- Two of these parts, one above and one below, hold the root of a drone's arm between two frame plates.
- The arm's root is an aluminium tube, 34 mm outside and 32 mm inside. It must not be crushed.
- The plates' inner faces lie 19 mm above and below the tube's axis.
- Datum: the middle of the grip. M4 bolts pass at 8 mm to each side along the arm and 20.5 mm to each side across it. They are tightened to 2 N m.
- A 3 mm dowel rises through the lower plate at the datum and enters the tube's wall, to fix its angle and position.
- A rotor 468 mm further out pulls up with 88 N in a gust.
- Every gram counts. 600 are needed a year.

The gust puts 88 x 0.468 = 41 N m on the grip, which reaches the two plates as opposite forces of about 1 kN. I mill a half block from aluminium 6061-T6, 24 mm long and 49 mm wide, with a 34 mm seat.

Each M4 bolt pulls with about 2 / (0.2 x 0.004) = 2500 N, too much to leave on a 1 mm tube wall. The halves therefore stand only 0.15 mm apart before tightening. Once they meet, further bolt force passes from face to face.

The bolt holes are symmetrical and the 2.98 mm dowel hole is central, so one shape serves above and below. The dowel is a press fit.

To save mass, a 7.6 mm notch on each side runs in between the bolts to a 36.4 mm waist, and two 5 mm bores run beside the seat. The crown over the tube is 2 mm thick.

The part in CadQuery (millimetres):

```python
"""Root clamp."""

import cadquery as cq

M4_CLEAR = 4.5
LEAD = 0.4  # lead-in chamfers
FRAME_HALF = 19
CLAMP_L = 24
CLAMP_W = 49
CLAMP_GAP = 0.15
CLAMP_NOTCH, CLAMP_WAIST, CLAMP_CORE, CLAMP_CORE_AT = 7.6, 36.4, 5, (13.9, 15.3)  # notched between the bolts, and drilled out beside the seat
CLAMP_BOLTS = [(x, y) for x in (-8, 8) for y in (-20.5, 20.5)]
DOWEL_D = 3
STUB_D = 34

seat = cq.Workplane("YZ").circle(STUB_D / 2).extrude(CLAMP_L / 2, both=True)
cores = (
    cq.Workplane("YZ")
    .pushPoints([(i * CLAMP_CORE_AT[0], CLAMP_CORE_AT[1]) for i in (1, -1)])
    .circle(CLAMP_CORE / 2)
    .extrude(CLAMP_L / 2, both=True)
)

clamp = (
    cq.Workplane("XY", origin=(0, 0, CLAMP_GAP / 2))
    .box(CLAMP_L, CLAMP_W, FRAME_HALF - CLAMP_GAP / 2, centered=(True, True, False))
    .cut(seat)
    .faces("<Z")
    .edges("|X")
    .chamfer(LEAD)
    .pushPoints(CLAMP_BOLTS)
    .circle(M4_CLEAR / 2)
    .cutBlind(FRAME_HALF)
    .pushPoints([(0, 0)])
    .circle((DOWEL_D - 0.02) / 2)
    .cutBlind(FRAME_HALF)
    .pushPoints([(0, CLAMP_W / 2), (0, -CLAMP_W / 2)])
    .slot2D(CLAMP_W - CLAMP_WAIST, CLAMP_NOTCH, 90)
    .cutBlind(FRAME_HALF)
    .cut(cores)
)

result = clamp
```
